- Job: raises the head of a small folding tripod by at least 210 mm and must not turn as it slides.
- Datum: its top end, level with the top of the hub when it is down.
- It slides in a guide tube of 18 mm bore. A ridge along the bore reaches in to 7.5 mm from the axis.
- Above the guide is the hub's mouth, 3 mm deep from the datum. It fits round the column with 0.15 mm of play and has a key for a groove on the ridge's side.
- Two half bushes, 0.75 mm thick, ride on its lower end and need 0.15 mm of play in the bore. Each has a 2.9 mm peg, 6 mm from the end, at right angles to the ridge.
- There is 278 mm of depth below the datum.
- A moulded post plugs 16 mm into the top; a 2.5 mm pin crosses it 9 mm down, in line with the pegs.
- A 7.5 mm rubber pad clamps it from the ridge's side.
- Loads: 15 N held 72 mm off the axis, or 140 N straight down.
- Outdoors, with dew; 60,000 a year.

The bore and bushes settle the diameter: 18 - 2 × (0.75 + 0.15) = 16.2 mm. The column must slide without turning, so I give it a groove 1.5 mm deep along its whole length. The guide's ridge runs in it with 0.9 mm to spare, which alone would let the column turn 8° each way; the key in the hub's mouth, with 0.15 mm, holds it to about 1°. The clamp pad is wider than the groove, which measures 5.6 mm across, and presses on both its edges.

One section from end to end suits an extrusion. I use aluminium 6063-T6 with a 1 mm wall, sawn to 274 mm, which leaves 4 mm below it. The offset load bends it with 15 × 72 = 1,080 N·mm. Over a section modulus of about 160 mm³ that is 7 MPa; 140 N straight down adds 3 MPa. Strength is no issue, so the wall is set by handling and drilling.

The holes are all drilled at right angles to the groove, on parallel axes: two of 3 mm for the pegs and a 2.5 mm hole through both walls for the pin. Anodising, 10 µm, protects it from dew and rubbing.

The model, in CadQuery:

```python
"""Column."""

import cadquery as cq

TUBE_R = (10, 8.1, 6.2, 4.3)  # outside radii of the nested tubes: the guide's is the first, the column's the second
TUBE_WALL = 1
GROOVE_AT, GROOVE_DEEP = 11, 1.5  # keeps nested tubes from turning
PEG_AT = 6
PEG_D = 3
CROSS_PIN_D = 2.5
NECK_TOP = 14
COLUMN_END = -260
POST_PIN_AT = 9


def section(r, length):
    """A solid round bar with the groove along it, from z = 0 down."""
    groove = (
        cq.Workplane("XY")
        .center(-GROOVE_AT, 0)
        .circle(GROOVE_AT + GROOVE_DEEP - r)
        .extrude(-length)
    )
    return cq.Workplane("XY").circle(r).extrude(-length).cut(groove)


def grooved_tube(r, length):
    return section(r, length).cut(section(r - TUBE_WALL, length))


def cross_hole(d, z):
    """A hole along Y through both walls."""
    return cq.Workplane("XZ").center(0, z).circle(d / 2).extrude(TUBE_R[1] + 1, both=True)


COLUMN_L = NECK_TOP - COLUMN_END

result = (
    grooved_tube(TUBE_R[1], COLUMN_L)
    .cut(cross_hole(PEG_D, PEG_AT - COLUMN_L))
    .cut(cross_hole(CROSS_PIN_D, -POST_PIN_AT))
)
```
